Design the drive-side terminal of a motor-driven vacuum capacitor, 2,000 a year: it takes 150 A rms at 13.56 MHz from a strap to a bellows, seals the vacuum around that bellows, and carries the drive's thrust. In mm, with depths from the terminal face: six M4 threads, 8 deep, on a 36 circle, under a strap with a 30 hole; a copper wall, 82 outside and 79 bore, ends at 7; a copper tube of 49 bore, carrying the 72.8 bellows, ends at 2.5; inside it a moving sleeve of 45.8 bore rises to 7, and a 14 guide sleeve must stop at 17. A 10 x 24 x 9 thrust bearing sits at 14.5 under 400 N, or 750 N at motor stall; its nut (journal 10, flange 27.5 with its top at 4) floats 0.25 a side under a 28 x 1.2 circlip.

Current and vacuum joints both call for OFHC copper, turned and then brazed to wall and tube. The middle is deepest: a 44 mm hub reaches 17 mm down to hold the M4 threads and bearing and to stop the guide sleeve. It clears the moving sleeve by 0.9 mm a side. Around it, a 75 mm well under a 2.5 mm roof lets the bellows rise 4.5 mm past the wall's end.

Spigots of 78.96 and 48.96 mm centre wall and tube, with 0.04 mm for filler. The 10.5 mm hole and 28 mm bore let the nut float, and the 25 mm pocket lets the bearing follow.

The pocket's floor is 2.5 mm thick. The balls press on a 17 mm circle, 4 mm inside its edge. At stall that gives at most 750/(π × 25) × 4 = 38 N mm per mm, and 6 × 38/2.5² = 36 MPa. Annealed copper yields at about 50 MPa.

CAD program (OpenSCAD, mm):

```openscad
// Drive end. The upper terminal; z = 0 sits on the upper wall. Its hub carries the bearing and stops the guide sleeve.

$fn = 96;
eps = 0.01;

TOOL_R = 0.25;  // inside corners of turned pieces
BREAK = 0.3;  // edges that clear those corners
BRAZE_PLAY = 0.04;
CUP_D = 82;
CUP_BORE = 79;
CERAMIC_H = 34.5;
FIXED_H = 15.5;
FLOOR_T = 3.5;
WALL_H = 30.5;
LID_H = 7;
LID_EDGE_R = 1;
SEAM = 0.2;
LID_SPIGOT_H = 5;
LID_ROOF_T = 2.5;
WELL_D = 75;
MOUNT_D = 4;
MOUNT_COUNT = 6;
MOUNT_CIRCLE = 36;
MOUNT_DEPTH = 8;
HUB_D = 44;
PITCH = 0.7;  // ISO coarse thread, M4
TAP_ROOM = 3;  // pitches of drilled hole under a blind thread
RING_H = 19.9;
SEAT_H = 1.5;
END_GAP = 1.5;
STROKE = 16;
SLEEVE_H = 34;
SLEEVE_FLANGE_H = 2.9;
TUBE_BORE = 49;
TUBE_SEAT_H = 4;
BEARING_BORE = 10;
POCKET_D = 25;
POCKET_FLOOR_T = 2.5;
CLIP_BORE = 28;
CLIP_D = 29.4;
CLIP_SLOT = 1.3;
CLIP_LAND = 2.1;
NUT_FLOAT = 0.5;  // on diameter, so that it follows the lead screw
POCKET_HOLE = BEARING_BORE + NUT_FLOAT;
WALL_Z = FIXED_H + CERAMIC_H;
LID_Z = WALL_Z + WALL_H;
TOP_Z = LID_Z + LID_H;
ROOF_Z = TOP_Z - LID_ROOF_T;
MOVING_Z = FLOOR_T + END_GAP;
PLATE_Z = MOVING_Z + RING_H - SEAT_H;
SLEEVE_Z = PLATE_Z - SLEEVE_FLANGE_H;
SCREW_Z = SLEEVE_Z + SLEEVE_H;
HUB_Z = SCREW_Z + STROKE;
BEARING_Z = HUB_Z + POCKET_FLOOR_T;
CLIP_Z = TOP_Z - CLIP_LAND - CLIP_SLOT;
LID_HUB_Z = HUB_Z - LID_Z;
LID_POCKET_Z = BEARING_Z - LID_Z;
LID_CLIP_Z = CLIP_Z - LID_Z;
LID_ROOF_Z = ROOF_Z - LID_Z;

spigot_d = CUP_BORE - BRAZE_PLAY;
step_z = LID_ROOF_Z - TUBE_SEAT_H;

// Points of an arc about (x, z), from angle a0 to a1.
function arc(x, z, r, a0, a1, steps = 12) =
    [for (i = [0:steps]) let (a = a0 + (a1 - a0) * i / steps) [x + r * cos(a), z + r * sin(a)]];

// A blind thread with its drilled core, from z = 0 downward.
module tapped_hole(d, depth) {
    core_depth = depth + TAP_ROOM * PITCH;
    translate([0, 0, -core_depth])
        cylinder(d = d - PITCH, h = core_depth + eps);
    translate([0, 0, -depth])
        cylinder(d = d, h = depth + eps);
}

// Half section of the turned piece: x is the radius, y the height.
module section() {
    polygon(concat(
        // hub
        [[POCKET_HOLE / 2, LID_HUB_Z],
         [HUB_D / 2 - BREAK, LID_HUB_Z],
         [HUB_D / 2, LID_HUB_Z + BREAK],
         [HUB_D / 2, step_z]],
        // tube seat and well
        [[(TUBE_BORE - BRAZE_PLAY) / 2, step_z],
         [(TUBE_BORE - BRAZE_PLAY) / 2, LID_ROOF_Z],
         [WELL_D / 2, LID_ROOF_Z],
         [WELL_D / 2, -LID_SPIGOT_H]],
        // spigot
        arc(spigot_d / 2 - LID_EDGE_R, -LID_SPIGOT_H + LID_EDGE_R, LID_EDGE_R, -90, 0),
        arc(spigot_d / 2 + TOOL_R, -TOOL_R, TOOL_R, 180, 90),
        // lid
        [[CUP_D / 2 - SEAM, 0],
         [CUP_D / 2, SEAM]],
        arc(CUP_D / 2 - LID_EDGE_R, LID_H - LID_EDGE_R, LID_EDGE_R, 0, 90),
        // circlip's bore and groove
        [[CLIP_BORE / 2 + BREAK, LID_H],
         [CLIP_BORE / 2, LID_H - BREAK],
         [CLIP_BORE / 2, LID_CLIP_Z + CLIP_SLOT],
         [CLIP_D / 2, LID_CLIP_Z + CLIP_SLOT],
         [CLIP_D / 2, LID_CLIP_Z],
         [CLIP_BORE / 2, LID_CLIP_Z]],
        arc(CLIP_BORE / 2 - TOOL_R, TOOL_R, TOOL_R, 0, -90),
        // bearing's pocket
        [[POCKET_D / 2 + BREAK, 0],
         [POCKET_D / 2, -BREAK]],
        arc(POCKET_D / 2 - TOOL_R, LID_POCKET_Z + TOOL_R, TOOL_R, 0, -90),
        [[POCKET_HOLE / 2, LID_POCKET_Z]]
    ));
}

difference() {
    rotate_extrude($fn = 180)
        section();
    for (i = [0:MOUNT_COUNT - 1])
        rotate([0, 0, i * 360 / MOUNT_COUNT])
            translate([MOUNT_CIRCLE / 2, 0, LID_H])
                tapped_hole(MOUNT_D, MOUNT_DEPTH);
}
```
